The outer half of a track gearbox reaches through the mower's side plate and carries the overhung sprocket shaft. Origin on that shaft; x forward, y up, z outward from the plate's inner face.

- It is clamped between the inner case (joint at z = −5) and the plate (z = 0) by M8 screws at (78.7, 6.9), (33.4, −71.6), (−55.9, −55.9), (−117.7, 16.7).
- Dowels, 5 mm: (64.1, −37), (−79.2, −21.2). M5 screws at (−25.3, 120.4), (−13.4, −75.8) hold the halves together before mounting; the plate covers the second one's head.
- Plate opening: radius 69 round the shaft, joined to radius 28 round the pinion shaft at (−55.7, 39.2).
- Output wheel: 117.5 mm across, z −4 to 16.
- Bearings: 52 mm outside, z 34 to 49, 4.9 kN; on the pinion shaft 32 mm outside, z 18 to 28, 2.4 kN.
- Seal 25 × 40 × 7. The sprocket hub starts at z = 62.

Sand-cast A356 gives the hollow shape with 2° of draft, and a pattern is cheap enough for 500 a year. Both faces of the flange are milled to 5 mm, because they set the gears' distance from the plate.

Inside the plate's opening the walls are 6 mm thick and stand 2 mm clear of its edge. The milling leaves a rim 1 mm wide and 2 mm high round their foot, so the gap there is 1 mm. The room follows the wheel and the pinion, with about 1.4 mm round the wheel.

A 68 mm nose carries the sprocket's bearing as far out as it can, to shorten the overhang, and ends 4 mm short of the hub. Its wall is still about 7 mm at the bearing's outer end. The 52 mm bore stops at a shoulder, and the seal's 40 mm bore goes on through on the same axis. A sharp mouth can cut the seal's rubber as it is pressed in, so the bore opens to 40.6 mm in a lead-in 1 mm long, at about 17°. With the seal flush with the nose, 6 mm of its 7 mm width still sit in the full bore. The M5 holes are countersunk, so the head under the plate doesn't hold the flange off it.

The part in FreeCAD (millimetres):

```python
"""Right gear cover."""

import math
import FreeCAD as App
import Part
from FreeCAD import Vector


def polar(radius, angle, centre=(0, 0)):
    return centre[0] + radius * math.cos(math.radians(angle)), centre[1] + radius * math.sin(math.radians(angle))


def heading(a, b):
    return math.degrees(math.atan2(b[1] - a[1], b[0] - a[0]))


def runs(circles):
    """The straight runs of a belt laid anticlockwise round (x, y, r) circles: start, end and outward angle of each."""
    out = []
    for a, b in zip(circles, circles[1:] + circles[:1]):
        angle = heading(a, b) - math.degrees(math.acos((a[2] - b[2]) / math.dist(a[:2], b[:2])))
        out.append((polar(a[2], angle, a), polar(b[2], angle, b), angle))
    return out


MOTOR_AT = (-18, 79)
STAGE_1 = (0.8, 17, 120)
STAGE_2 = (1.25, 17, 92)
SPAN_1, SPAN_2, SPAN = STAGE_1[0] * sum(STAGE_1[1:]) / 2, STAGE_2[0] * sum(STAGE_2[1:]) / 2, math.hypot(*MOTOR_AT)
LAY_AT = polar(SPAN_2, heading((0, 0), MOTOR_AT) + math.degrees(math.acos((SPAN ** 2 + SPAN_2 ** 2 - SPAN_1 ** 2) / (2 * SPAN * SPAN_2))))
SPLIT = -5
DRAFT = 2
CAST_WALL = 6
COVER_ROOM, COVER_NOSE, LAY_BOSS = 18, 58, 34
OUT_OUTER = (25, 52, 15, 34)
LAY_OUTER = (12, 32, 10, 18)
SEAL = (25, 40, 7)
SEAL_LEAD = (1, 0.3)  # length and depth of the lead-in at the mouth of the seal's bore, about 17 degrees
MOUNTS = [*(polar(79, a) for a in (5, -65, -135)), polar(66, 200, LAY_AT)]
DOWELS = [polar(74, -30), polar(82, -165)]
CASE_SCREWS = [polar(42, 100, MOTOR_AT), polar(77, -100)]


def hull(*circles):
    """The face inside a belt laid anticlockwise round (x, y, r) circles."""
    r, edges = runs(list(circles)), []
    for (a, b, angle), before, c in zip(r, r[-1:] + r, circles):
        middle = polar(c[2], angle - (angle - before[2]) % 360 / 2, c)
        edges.append(Part.Arc(Vector(*before[1], 0), Vector(*middle, 0), Vector(*a, 0)).toShape())
        edges.append(Part.LineSegment(Vector(*a, 0), Vector(*b, 0)).toShape())
    return Part.Face(Part.Wire(edges))


def rod(place, z, to, d):
    return Part.makeCylinder(d / 2, to - z, Vector(*place, z))


def turned(*profile):
    """The solid of a profile of (radius, z) corners about the z axis."""
    points = [Vector(r, 0, z) for r, z in profile]
    return Part.Face(Part.makePolygon(points + points[:1])).revolve(Vector(0, 0, 0), Vector(0, 0, 1), 360)


STOCK = 2  # on the faces of a casting that are machined
BULGE = [(0, 0, 61), (*LAY_AT, 20)]  # the room round the output wheel and its pinion


def bulge(wall=0):
    return hull(*[(x, y, r + wall) for x, y, r in BULGE])


def case_room(wall=0):
    return hull((0, 0, 61 + wall), (*MOTOR_AT, 45 + wall), (*LAY_AT, 51 + wall))


def case_outline():
    up = Vector(0, 0, 1)
    lugs = []
    for place in MOUNTS + DOWELS + CASE_SCREWS[1:]:
        centre, radius = LAY_AT if place == MOUNTS[-1] else (0, 0), 10 if place in MOUNTS else 8
        lugs.append(hull((*place, radius), (*polar(24, heading(place, centre), place), radius + 4)).extrude(up))
    plate = case_room(CAST_WALL + 1).extrude(up).multiFuse(lugs).removeSplitter()
    return [f for f in plate.Faces if abs(f.CenterOfMass.z) < 1e-6][0]


def drafted(face, z, to, root=None):
    """A face drawn from z up to another height, narrowing by the draft from its root.

    Its arcs bulge outwards; its inward corners become cones.
    """
    root = z if root is None else root
    slope = math.tan(math.radians(DRAFT))
    walls, rims, ends = [], ([], []), {}

    def inset(p, inward):
        return [Vector(p.x, p.y, h) + inward * ((h - root) * slope) for h in (z, to)]

    def bend(centre, a, middle, b):
        u, v = a[1] - centre, middle[1] - centre
        angle = 2 * math.degrees(math.atan2(u.x * v.y - u.y * v.x, u.x * v.x + u.y * v.y))
        axis = Vector(0, 0, math.copysign(1, angle))
        walls.append(Part.LineSegment(a[0], a[1]).toShape().revolve(centre, axis, abs(angle)))
        for rim, points in zip(rims, zip(a, middle, b)):
            rim.append(Part.Arc(*points).toShape())

    for edge in face.OuterWire.Edges:
        a, b = [v.Point for v in edge.Vertexes]
        if isinstance(edge.Curve, Part.Circle):
            centre = edge.Curve.Center
            m = edge.valueAt((edge.FirstParameter + edge.LastParameter) / 2)
            in_a, in_m, in_b = [(centre - p).normalize() for p in (a, m, b)]
            bend(centre, inset(a, in_a), inset(m, in_m), inset(b, in_b))
        else:
            inward = Vector(a.y - b.y, b.x - a.x, 0).normalize()
            if face.distToShape(Part.Vertex((a + b) * 0.5 + inward * 0.01))[0] > 1e-4:
                inward = inward * -1
            in_a = in_b = inward
            low_a, high_a = inset(a, inward)
            low_b, high_b = inset(b, inward)
            walls.append(Part.Face(Part.makePolygon([low_a, low_b, high_b, high_a, low_a])))
            rims[0].append(Part.LineSegment(low_a, low_b).toShape())
            rims[1].append(Part.LineSegment(high_a, high_b).toShape())
        for p, inward in ((a, in_a), (b, in_b)):
            ends.setdefault((round(p.x, 5), round(p.y, 5)), []).append((p, inward))

    for (p, n1), (_, n2) in ends.values():
        if n1.getAngle(n2) > 0.01:
            bend(Vector(p.x, p.y, 0), inset(p, n1), inset(p, (n1 + n2).normalize()), inset(p, n2))

    caps = [Part.Face(Part.Wire(Part.sortEdges(rim)[0])) for rim in rims]
    skin = Part.makeCompound(walls + caps)
    skin.sewShape()
    solid = Part.Solid(skin.Shells[0])
    if solid.Volume < 0:
        solid.reverse()
    return solid


def hollow(face, z, to):
    """A drafted pocket with a rounded floor."""
    pocket = drafted(face, z, to)
    return pocket.makeFillet(2, [e for e in pocket.Edges if abs(e.CenterOfMass.z - to) < 1e-4])


def boss(place, d, z, to):
    """A drafted round boss."""
    return Part.makeCone(d / 2, d / 2 - (to - z) * math.tan(math.radians(DRAFT)), to - z, Vector(*place, z))


def gear_cover_pattern():
    """The cover's outside, with stock on the upper face of its flange."""
    roof = COVER_ROOM + CAST_WALL
    cover = drafted(case_outline(), SPLIT, STOCK, SPLIT - STOCK)
    cover = cover.fuse(hollow(bulge(CAST_WALL), 0, roof))
    cover = cover.fuse(boss((0, 0), 68, COVER_ROOM, COVER_NOSE))
    cover = cover.fuse(boss(LAY_AT, 40, COVER_ROOM, LAY_BOSS))
    # the full circles on the roof are the feet of the bosses
    feet = [e for e in cover.Edges if abs(e.CenterOfMass.z - roof) < 1e-4 and len(e.Vertexes) == 1]
    return cover.makeFillet(2, feet)


def gear_cover_core():
    return hollow(bulge(), SPLIT - STOCK, COVER_ROOM)


def seat(place, d, mouth, floor, relief):
    """A bearing seat with a lead-in, and a relief under the inner ring."""
    way = math.copysign(1, floor - mouth)
    return turned((0, mouth), (d / 2 + 0.5, mouth), (d / 2, mouth + way * 0.5), (d / 2, floor), (relief / 2, floor), (relief / 2, floor + way * 0.5), (0, floor + way * 0.5)).translated(Vector(*place, 0))


H7 = 0.01
COVER_SEATS = [((0, 0), OUT_OUTER[1] + H7, COVER_ROOM, OUT_OUTER[3] + OUT_OUTER[2], 44), (LAY_AT, LAY_OUTER[1] + H7, COVER_ROOM, LAY_OUTER[3] + LAY_OUTER[2], 25)]

cover = gear_cover_pattern().cut(gear_cover_core())

# machine the flange round the bulge
cover = cover.cut(Part.makeCylinder(200, STOCK).cut(bulge(CAST_WALL + 1).extrude(Vector(0, 0, STOCK))))

for s in COVER_SEATS:
    cover = cover.cut(seat(*s))
cover = cover.cut(rod((0, 0), SPLIT, COVER_NOSE, SEAL[1]))
for place in MOUNTS:
    cover = cover.cut(rod(place, SPLIT, 0, 9))
for place in DOWELS:
    cover = cover.cut(rod(place, SPLIT, 0, 5.03))
cover = cover.cut(Part.makeCone(SEAL[1] / 2, SEAL[1] / 2 + SEAL_LEAD[1], SEAL_LEAD[0], Vector(0, 0, COVER_NOSE - SEAL_LEAD[0])))
for place in CASE_SCREWS:
    cover = cover.cut(rod(place, SPLIT, 0, 5.5))
    cover = cover.cut(Part.makeCone(0, 5.6, 5.6, Vector(*place, -5.6)))

result = cover
Part.show(result)
```
